A sprayhead switches between a stream and a ring of jets by sliding one part along its axis. Heights are given in the stream position, from the spout's mouth.

- Water enters from above, through a 10.2 mm bore that reaches down to −42.
- A 15.2 mm bore begins there and runs to −76.5. The space between the two bores' seals must stay dry, because the rocker reaches into it.
- Below stands an open tube, 10.2 mm in bore, from −79.0 to −85.3. Water leaving under it makes the stream; water spilling over its top makes the spray.
- Travel: 3.3 mm up for spray. The flow must never be shut off on the way.
- The rocker grips with two round toes, 7 mm across and 7.7 mm apart, centred at −51.2.
- The part goes in from below.
- Moving it should take about 15 N, and it must stay where it is left.
- Drinking water to 70 °C.

Four O-rings on one hollow rod do the whole job. Acetal slides well and is moulded to size, with the mould parting along the rod and a core pin forming its bore.

Water runs down inside and leaves through a cross opening between the two lowest rings, at −79.8 and −87.8. In stream the upper one sits 0.8 mm inside the tube. Going up, it leaves after 0.8 mm and the lower one enters after 2.5 mm, so a way out is always open.

Two more rings, at −39.2 and −72, keep the rocker's space dry. The grooves are 1.25 mm deep below the bore for 1.5 mm cord, a squeeze of about 15% once the rings are stretched on, whose friction also holds the setting.

Two 13 mm flanges, 7.2 mm apart, take the 7 mm toes, and they pass the 15.2 mm bore on the way in. Between them the rod is 7.2 mm thick, to fit between the rocker's legs.

CAD program (OpenSCAD, mm):

```openscad
// Spool.

$fn = 96;

SLIP = 0.1; // play a side between moulded pieces
SLIDE_W = 1.8;
SLIDE_DEPTH = 1.25;
ROCKER_Z = -57.5;
ROCK = 8;
SPOOL_D = 10.2;
PISTON_D = 15.2;
SPOOL_NECK = 7.2;
FLANGE_D = 13;
SPOOL_TOP = -37;
PISTON_Z = -72;
SPRAY_RING = -79.8;
STREAM_RING = -87.8;
AXLE_Y = 9.3;
TOE_Y = -2.7;
TOE_Z = 8;
TOE_D = 7;
FORK_Z = ROCKER_Z + (TOE_Y - AXLE_Y) * sin(ROCK) + TOE_Z * cos(ROCK);

// Profile points of a groove, passed from top to bottom.
function groove(d, root, z, width, d1 = undef) = [
    [d / 2, z + width / 2],
    [root / 2, z + width / 2],
    [root / 2, z - width / 2],
    [(is_undef(d1) ? d : d1) / 2, z - width / 2]
];

TOP_RING = SPOOL_TOP - 2.2;
SPOOL_PORT = (SPRAY_RING + STREAM_RING) / 2;
SPOOL_BORE = [[2.7, SPOOL_TOP], [2.25, SPOOL_PORT - 2.1]];

land = SPOOL_D - 3 * SLIP;
root = SPOOL_D - 2 * SLIDE_DEPTH;
neck = SPOOL_NECK / 2;
piston = PISTON_D - 3 * SLIP;
fork = TOE_D + 2 * SLIP;
lip = root + 1.7; // where the water passes a ring, its wall still stands above the middle of the cord

profile = concat(
    [[land / 2, SPOOL_TOP]],
    groove(land, root, TOP_RING, SLIDE_W),
    [
        [land / 2, TOP_RING - 2],
        [neck, TOP_RING - 2.5],
        [neck, FORK_Z + fork / 2 + 1.5],
        [FLANGE_D / 2, FORK_Z + fork / 2 + 1.5]
    ],
    groove(FLANGE_D, SPOOL_NECK, FORK_Z, fork),
    [
        [FLANGE_D / 2, FORK_Z - fork / 2 - 1.5],
        [neck, FORK_Z - fork / 2 - 1.5],
        [neck, PISTON_Z + 2],
        [piston / 2, PISTON_Z + 2]
    ],
    groove(piston, PISTON_D - 2 * SLIDE_DEPTH, PISTON_Z, SLIDE_W),
    [
        [piston / 2, PISTON_Z - 2],
        [neck, PISTON_Z - 2],
        [neck, SPRAY_RING + 2.5],
        [land / 2, SPRAY_RING + 2]
    ],
    groove(land, root, SPRAY_RING, SLIDE_W, lip),
    [
        [lip / 2, SPRAY_RING - 1.4],
        [neck, SPRAY_RING - 2.2],
        [neck, STREAM_RING + 2.2],
        [lip / 2, STREAM_RING + 1.4]
    ],
    groove(lip, root, STREAM_RING, SLIDE_W, land),
    [
        [land / 2, STREAM_RING - 2],
        [0, STREAM_RING - 2],
        [0, SPOOL_BORE[1][1]],
        SPOOL_BORE[1],
        SPOOL_BORE[0]
    ]
);

module spool() {
    rotate_extrude()
        polygon(profile);
}

module port() {
    translate([0, 0, SPOOL_PORT])
        rotate([90, 0, 0])
            linear_extrude(height = 2 * SPOOL_D, center = true)
                offset(r = 0.8)
                    offset(delta = -0.8)
                        square([4.2, 3.8], center = true);
}

difference() {
    spool();
    port();
}
```
